- Joins the front and rear rails of a cabinet's steel base, and carries a fifth foot.
- Datum: midway between the rails, in the plane of their top faces. The rails' inner faces are at 163 mm to the front and rear; they are plain mild steel, 50 mm high.
- The cabinet's bottom panel lies on the datum plane, so nothing may rise above it.
- A round steel post, 16 mm across, is welded underneath, 60 mm behind the middle. Its length can be cut to suit.
- On a crowned floor this foot may bear half of the full cabinet's 2,260 N: 1,130 N upward.
- The base is seen from the front, in a living room.
- Yearly need: 600.

I treat it as a beam on the two rails, with the foot's force 103 mm from one and 223 mm from the other. The bending moment is 1,130 × 103 × 223 / 326, or about 80 N m.

A 50 × 25 mm tube of S235 with a 2 mm wall, set on edge, has a section modulus near 3,400 mm³. The stress is about 23 MPa, which is low for mild steel. At 50 mm high it also meets the rails flush above and below.

It is sawn square to 326 mm and MIG-welded between the rails. Their faces close both its ends, so hot gas would blow out through the last weld. A 4 mm vent in the middle of the upper wall lets it escape, and the bottom panel hides the hole. The weld beads on top are ground flush, or the bottom panel would ride on them. Powder coat goes on after welding.

The part in FreeCAD (millimetres):

```python
"""Cross tube, lying front to rear along x. Origin: the middle of the tube, 25 mm below the brief's datum."""

import FreeCAD as App
import Part
from FreeCAD import Vector

BASE_D = 376
TUBE, RAIL_H = 25, 50
TUBE_WALL, TUBE_R = 2, 3
VENT = 4
CROSS_L = BASE_D - 2 * TUBE


def rounded_bar(width, height, radius):
    bar = Part.makeBox(CROSS_L, width, height, Vector(-CROSS_L / 2, -width / 2, -height / 2))
    long_edges = [e for e in bar.Edges if e.BoundBox.XLength > CROSS_L / 2]
    return bar.makeFillet(radius, long_edges)


bore = rounded_bar(TUBE - 2 * TUBE_WALL, RAIL_H - 2 * TUBE_WALL, TUBE_R - TUBE_WALL)

# the vent goes through the top wall only
vent = Part.makeCylinder(VENT / 2, RAIL_H, Vector(0, 0, 0))

cross = rounded_bar(TUBE, RAIL_H, TUBE_R).cut(bore).cut(vent)

result = cross
Part.show(result)
```
